At the front of a linear module, a 26 mm bearing, 8 mm wide, steadies the ball screw and must be free to slide as the screw grows by about 0.15 mm. Taking the base's front face and underside as datums, the screw is 31 mm up and the bearing lies 2 to 10 mm ahead; the base has M4 threads at ±60.5/23 and ±35/7 (across/height). The part also carries two M5 buffer studs, 10 mm long, at ±40/38, which can take 3.5 kN together, and the cover's underside at 71 mm, with its screws 2 mm inside the base at ±25. The carriage's deck, 58 mm high, can come up to the base's end, and ribs under the cover reach ±16.7 mm. A cap closes over the part, and its screw bosses, up to 9 mm across beside the part, meet the base's front face at ±62.5/40 and ±57/8; 1,000 a year.

A straight 26 mm bore through a 12 mm plate lets the outer ring slide, with at least 1.5 mm of seat beyond the bearing at each side. No shoulder is needed, because the screw's other end takes the thrust.

The plate is milled from 6061-T6 and fixed by four M4 screws. A full buffer hit acts 15 mm above the upper pair and tips the plate about its foot at 3.5 mm, which puts 3,500 x 34.5 / 19.5 / 2 = 3.1 kN on each of that pair; this is the weak spot and has to be tested. The 12 mm thickness also holds the whole 10 mm buffer stud.

Most of the plate stops at 48 mm. Two uprights, from 19 to 29 mm off centre, rise to 71 mm to carry the cover and stay clear of its ribs. Each ends in a tongue that reaches 7 mm over the base, so the cover's M3 screws have metal under them. The tongues start at 62.5 mm, which leaves 4.5 mm above the carriage's deck.

The part in CadQuery (millimetres):

```python
"""Front block."""

import cadquery as cq


def mirrored(half):
    return half + [(-y, z) for y, z in reversed(half)]


WIDTH = 135
RAIL_Y = 40
AXIS_Z = 31
FREE_D = 26
FRONT_T, FRONT_H, TONGUE_X, TONGUE_Z, FRONT_SCREWS = 12, 48, 7, 62.5, [(60.5, 23), (35, 7)]
BUMPER_Z = 38
TOP_Z = 74
COVER_T = 3
COVER_SCREW = (2, 25)
MILL_R, LEAD_IN = 6.5, 0.5  # inside corners; chamfers at the mouths of fits

FRONT_OUTLINE = mirrored([(44, 3.5), (64, 21), (64, 25), (52, FRONT_H), (29, FRONT_H), (29, TOP_Z - COVER_T), (19, TOP_Z - COVER_T), (19, 55)])

block = (
    cq.Workplane("YZ", origin=(-FRONT_T, 0, 0))
    .polyline(FRONT_OUTLINE)
    .close()
    .extrude(FRONT_T + TONGUE_X)
)
block = block.edges("|X").filter(lambda e: abs(e.Center().y) < 30 and 47 < e.Center().z < 56).fillet(MILL_R)
block = block.edges("|X").filter(lambda e: abs(e.Center().y) > 50 and e.Center().z > 40).fillet(3)
block = block.edges("|X").filter(lambda e: e.Center().z < 26).fillet(1)

# two tongues stay, to carry the cover
block = block.cut(cq.Workplane("XY").box(TONGUE_X, WIDTH, TONGUE_Z, centered=(False, True, False)))

# housing seat 6000, H7
block = (
    block.copyWorkplane(cq.Workplane("YZ"))
    .pushPoints([(0, AXIS_Z)])
    .hole(FREE_D, FRONT_T)
    .edges(cq.selectors.NearestToPointSelector((0, 0, AXIS_Z)))
    .chamfer(LEAD_IN)
)

block = (
    block.copyWorkplane(cq.Workplane("YZ"))
    .pushPoints(mirrored(FRONT_SCREWS))
    .hole(4.5, FRONT_T)
    .copyWorkplane(cq.Workplane("YZ"))
    .pushPoints(mirrored([(RAIL_Y, BUMPER_Z)]))
    .hole(5, FRONT_T)
    .copyWorkplane(cq.Workplane("XY", origin=(COVER_SCREW[0], 0, TOP_Z - COVER_T)))
    .pushPoints([(0, -COVER_SCREW[1]), (0, COVER_SCREW[1])])
    .hole(3, TOP_Z - COVER_T - TONGUE_Z)
)

result = block
```
